- The standing part of a small direct-drive motor that steadies a drone's camera.
- Datum: the face that seats on the camera mount; heights toward the rotor, in mm.
- Mount: a 9 hole to centre in; three M2 screws on a circle of 17, one of them at the top; a way for the leads opposite it, on the same circle.
- Shaft: 4 across, in two MR74 bearings (4 × 7 × 2.5). Its shoulder bears at 11.5; a shim and clip bear on the other bearing at −1.5.
- Stator: bore 9.04, 18 across, iron from 5.5 to 10.5.
- The rotor's ring turns above 3.0, 21.2 inside and 23 outside.
- Worst load: 6 N across the shaft, 53 from the seat on the rotor's side.
- Play shows in the picture.
- 12,000 a year.

The bearings, stator and pilot share one axis, so the base is turned from aluminium, and both bearing seats and the stator's seat are cut in one holding. That keeps them in line.

The bearings go as far apart as the shaft allows: one from the pilot into the flange, one at the tube's end, 10.5 mm between centres. The worst load then puts about 30 N on the bearing at the tube's end and 24 N on the one in the pilot. Their seats are 0.008 mm under size for a light press. Between them the bore narrows to 6 mm, which gives each a shoulder.

The tube is 9 mm outside, leaving 1 mm round the bearings. A step at 5.5 mm sets the stator's height. The flange is 24 mm across and 2.5 thick, enough thread for M2, and stays 0.5 mm below the turning ring. The pilot is 1.5 mm long. A 3 mm hole lets the leads through. The holes are drilled in a jig.

The model, in build123d:

```python
"""Gimbal motor base."""

import math
from build123d import *

BEARING_PRESS = 0.008
GIMBAL_D = 24
GIMBAL_FLANGE = 2.5
GIMBAL_PILOT = (9, 1.5)
GIMBAL_PCD = 17
GIMBAL_BEARING = (4, 7, 2.5)


def spun(*points):
    """A profile (radius, z), revolved about z."""
    with BuildPart() as body:
        with BuildSketch(Plane.XZ):
            Polygon(*points, align=None)
        revolve(axis=Axis.Z)
    return body.part


def bolt_circle(d, count, first=0):
    return [(d / 2 * math.cos(a), d / 2 * math.sin(a)) for a in (math.radians(first + 360 * k / count) for k in range(count))]


MOTOR_HOLES = bolt_circle(GIMBAL_PCD, 3, 90)
LEAD_HOLE = (0, -GIMBAL_PCD / 2)  # between two screws, for the motor's leads
GIMBAL_TUBE = 11.5


def gimbal_base_profile():
    """A flange with its pilot, and the tube for two MR74 bearings and the stator."""
    r, t, low = GIMBAL_D / 2, GIMBAL_PILOT[0] / 2, -GIMBAL_PILOT[1]
    bore, wide = (GIMBAL_BEARING[1] - BEARING_PRESS) / 2, GIMBAL_BEARING[2]
    return [(bore + 0.2, low), (t - 0.32, low), (t - 0.02, low + 0.3), (t - 0.02, 0), (r, 0), (r, GIMBAL_FLANGE - 0.3), (r - 0.3, GIMBAL_FLANGE), (t + 0.6, GIMBAL_FLANGE), (t + 0.6, 5.5), (t, 5.5),
            (t, GIMBAL_TUBE - 0.3), (t - 0.3, GIMBAL_TUBE), (bore + 0.2, GIMBAL_TUBE), (bore, GIMBAL_TUBE - 0.2), (bore, GIMBAL_TUBE - wide), (bore - 0.5, GIMBAL_TUBE - wide),
            (bore - 0.5, low + wide), (bore, low + wide), (bore, low + 0.2)]


with BuildPart() as base:
    add(spun(*gimbal_base_profile()))
    with Locations(*[(x, y, GIMBAL_FLANGE) for x, y in MOTOR_HOLES]):
        Hole(1)
    with Locations((*LEAD_HOLE, GIMBAL_FLANGE)):
        Hole(1.5)

result = base.part
```
